Under the open front of a camera there is a flat floor of 0.8 mm steel, enamelled after all its fittings are on. A small folding leg hangs from it, so that the camera can stand on a table. We need the piece that carries the leg.

The leg is 1.5 mm thick and turns on a 2 mm rivet whose axis is parallel to the floor and 3.3 mm below it. The leg lies flat against one side of your part and swings through 94 degrees in a plane square to the floor. A spring washer on the leg's far side gives friction. When somebody leans on the camera, the leg pushes straight up with 40 N. Keep the piece small, because it shows. One per camera, 60,000 a year.

The job is to turn a flat floor into an upright face, so an angle of sheet steel does it. I blank it from 0.8 mm DC01, the same steel and thickness as the floor, so the two spot weld evenly and take the enamel together.

The foot is 9 mm long and 6 mm wide, flat for 7.8 mm, which is room for the weld. The upright face is 6 mm wide and reaches 2.5 mm past the rivet's axis. Its hole is 2.1 mm. The inside bend radius is 0.4 mm, which keeps the piece short.

The leg's middle lies 1.15 mm from the middle of the sheet, so 40 N bends the upright with 46 N mm. Across the hole, where 3.9 mm of width is left, that is 110 MPa, which mild steel holds. The foot lies against the floor, which takes the push. The leg stands 1.95 mm outside the flat, so the push also tries to lift the foot's far end; a weld in the middle of the flat holds that with 40 x 1.95 / 3.9 = 20 N.

The part in FreeCAD (millimetres):

```python
"""Leg mount. Origin: on the rivet's axis, in the face that the leg lies against; z up, so the floor is at z = 3.3.

BED_FLOOR and LEG (x, z) are places in the whole camera; only the height between them counts here.
"""

import math

import FreeCAD as App
import Part
from FreeCAD import Vector

SHELL = 0.8
BED_FLOOR = -61
LEG = (99.5, -64.3)

drop = BED_FLOOR - LEG[1]
bend = SHELL + 0.4


def point(y, z):
    return Vector(-3, y, z)


def bend_arc(radius):
    y, z = bend, drop - bend
    d = radius * math.sqrt(0.5)
    return Part.Arc(point(y, z + radius), point(y - d, z + d), point(y - radius, z)).toShape()


outer = bend_arc(bend)
inner = bend_arc(bend - SHELL)
leg = Part.makePolygon([
    point(0, drop - bend),
    point(0, -bend - 1.3),
    point(SHELL, -bend - 1.3),
    point(SHELL, drop - bend),
])
floor = Part.makePolygon([
    point(bend, drop - SHELL),
    point(9, drop - SHELL),
    point(9, drop),
    point(bend, drop),
])
profile = Part.Wire([outer] + leg.Edges + [inner] + floor.Edges)
p = Part.Face(profile).extrude(Vector(6, 0, 0))
p = p.cut(Part.makeCylinder(2.1 / 2, 4, Vector(0, -2, 0), Vector(0, 1, 0)))

result = p
Part.show(result)
```
